The front half of our vacuum deposition machine rolls in on casters and is then set on levelling feet. I need the block that joins one front foot to the frame.

The foot is bought. It has an M16 stud whose end is 90 mm above the floor, and a hexagon whose top is at 34 mm. Above it runs a steel cross bar, 50 mm wide and 25 mm thick, with its underside 100 mm above the floor. You may drill and tap the bar. Measured from the stud's axis along the bar, the frame beam's face is 60 mm outward, and the other foot's axis is 190 mm inward.

This half weighs about 600 kg. On an uneven floor two feet may carry all of it, so allow 600 × 9.81 / 2 = 2.9 kN upward. It stands indoors and dry. Two per machine, 20 a year.

The stud ends 10 mm short of the bar, so the block has to bring a thread down to it. At 20 a year a piece of flat bar, sawn off, milled to size, drilled and tapped, is enough. Mild steel S235 holds an M16 thread well and is blackened against rust.

The block is 62 mm high. Its underside lies at 38 mm, 4 mm over the foot's hexagon, and 52 mm of stud sits in the thread. Screwed out by 30 mm, the foot still has 22 mm of thread.

The floor's push presses the block against the bar, at 2,900 N over roughly 3,900 mm², or 0.7 MPa. The two M8 screws therefore only keep it in place. They stand 20 mm inward and 40 mm outward of the stud. Their heads are sunk 8.5 mm, so an M8 x 70 reaches 16.5 mm into the bar.

The block is as wide as the bar, 50 mm, and 85 mm long. Its outer end stays 5.5 mm clear of the beam.

The model, in FreeCAD:

```python
"""Foot block. Origin on the stud's axis, in the block's underside, 38 mm above the floor; x points outward along the bar, z up."""

import FreeCAD as App
import Part
from FreeCAD import Vector

CLEAR = {3: 3.4, 4: 4.5, 5: 5.5, 6: 6.6, 8: 9, 10: 11, 12: 13.5}
CAP_HEAD = {3: 5.5, 4: 7, 5: 8.5, 6: 10, 8: 13, 10: 16, 12: 18}
POST = 50
FOOT_BLOCK_W, FOOT_BLOCK_H, FOOT_BLOCK_OFFSET = 85, 62, 12
FOOT_BLOCK_SCREWS = (-20, 40)  # outward from the foot


def counterbore(d, height, at):
    """Clearance hole up from z = 0 whose cap screw head lies 0.5 under the face."""
    hole = Part.makeCylinder(CLEAR[d] / 2, height, at)
    head = Part.makeCylinder((CAP_HEAD[d] + 1) / 2, d + 0.5, at)
    return hole.fuse(head)


block = Part.makeBox(
    FOOT_BLOCK_W, POST, FOOT_BLOCK_H,
    Vector(FOOT_BLOCK_OFFSET - FOOT_BLOCK_W / 2, -POST / 2, 0),
)
upright = [e for e in block.Edges if e.BoundBox.ZLength > FOOT_BLOCK_H / 2]
block = block.makeFillet(3, upright)

block = block.cut(Part.makeCylinder(8, FOOT_BLOCK_H))
for x in FOOT_BLOCK_SCREWS:
    block = block.cut(counterbore(8, FOOT_BLOCK_H, Vector(x, 0, 0)))

result = block.removeSplitter()
Part.show(result)
```
